- Connects one stud of a 9 V block battery to a circuit board in a handheld pump; about 0.1 A in use and 0.26 A on charge.
- Datum: the board's top face, at the middle of a slot 1 mm wide and 4.4 mm long. The board is 1.0 mm thick and the contact is soldered in the slot.
- The stud's centre is 9.65 mm above the board. Its end face stands 5.1 mm behind the slot's middle with the longest battery (48.5 mm) and 7.1 mm with the shortest (46.5 mm).
- It must press every battery with at least 1 N, and hold it back against its cover.
- A housing rib stands 0.17 mm in front of the slot's middle, from 6.7 mm above the board upward.
- The roof is 18.6 mm above the board.
- Indoor air, with ethanol wiped nearby.
- 40,000 a year.

Two millimetres of battery tolerance is a lot for a short spring, so I fold the leaf. It rises 17.5 mm, turns over and comes down again to a rounded crest 9.5 mm above the board, level with the stud. The tall leg leans on the housing rib, which keeps the push off the solder.

Stainless spring steel 301, 0.2 mm thick and 5 mm wide, is stamped in a progressive die and nickel plated so that it solders. The free arm stands 27° further open, 3 mm at the crest. At about 1.1 N/mm it presses the longest battery with 3.3 N and the shortest with 1.1.

The worst stress is at the top fold: 3.3 N x 7.9 mm = 26 N mm, and 6 x 26 / (5 x 0.2²) = 780 MPa, which calls for spring-hard strip. Bends have a 1.2 mm inner radius, six times the thickness. The tail narrows to 4 mm for the slot, and its shoulders rest on the board.

The model, in CadQuery:

```python
"""Battery contact. A folded leaf, drawn as it sits. The origin is the slot's middle on the board's top face;
x points up from the board and z toward the battery. Free, its arm stands 27 degrees further open, 3 mm at the crest:
it presses the longest battery with 3.3 N and the shortest with 1.1."""

import math

import cadquery as cq

CONTACT_T = 0.2
CONTACT_W = 5
TAIL_W = 4
CONTACT_FOOT, CONTACT_LEG, CONTACT_R = 1.8, 16.1, 1.2
CONTACT_BENDS = [(90, 1.3), (80, 6.7), (45, 1.5)]

r = CONTACT_R + CONTACT_T / 2
path = cq.Workplane("XZ").moveTo(-CONTACT_FOOT, 0).lineTo(CONTACT_LEG, 0)
heading = 0
for angle, length in CONTACT_BENDS:
    a, b = math.radians(heading), math.radians(heading + angle)
    bend = (r * (math.sin(b) - math.sin(a)), r * (math.cos(a) - math.cos(b)))
    heading += angle
    path = path.tangentArcPoint(bend, relative=True).polarLine(length, heading)

contact = (
    cq.Workplane("YZ", origin=(-CONTACT_FOOT, 0, 0))
    .rect(CONTACT_W, CONTACT_T)
    .sweep(path.wire())
)

# the foot narrows to the tail
notch_w = CONTACT_W - TAIL_W / 2
notch_y = (CONTACT_W + TAIL_W / 2) / 2
notches = (
    cq.Workplane("XY")
    .pushPoints([(-(CONTACT_FOOT + 1) / 2, side * notch_y) for side in (-1, 1)])
    .rect(CONTACT_FOOT + 1, notch_w)
    .extrude(1, both=True)
)

result = contact.cut(notches)
```
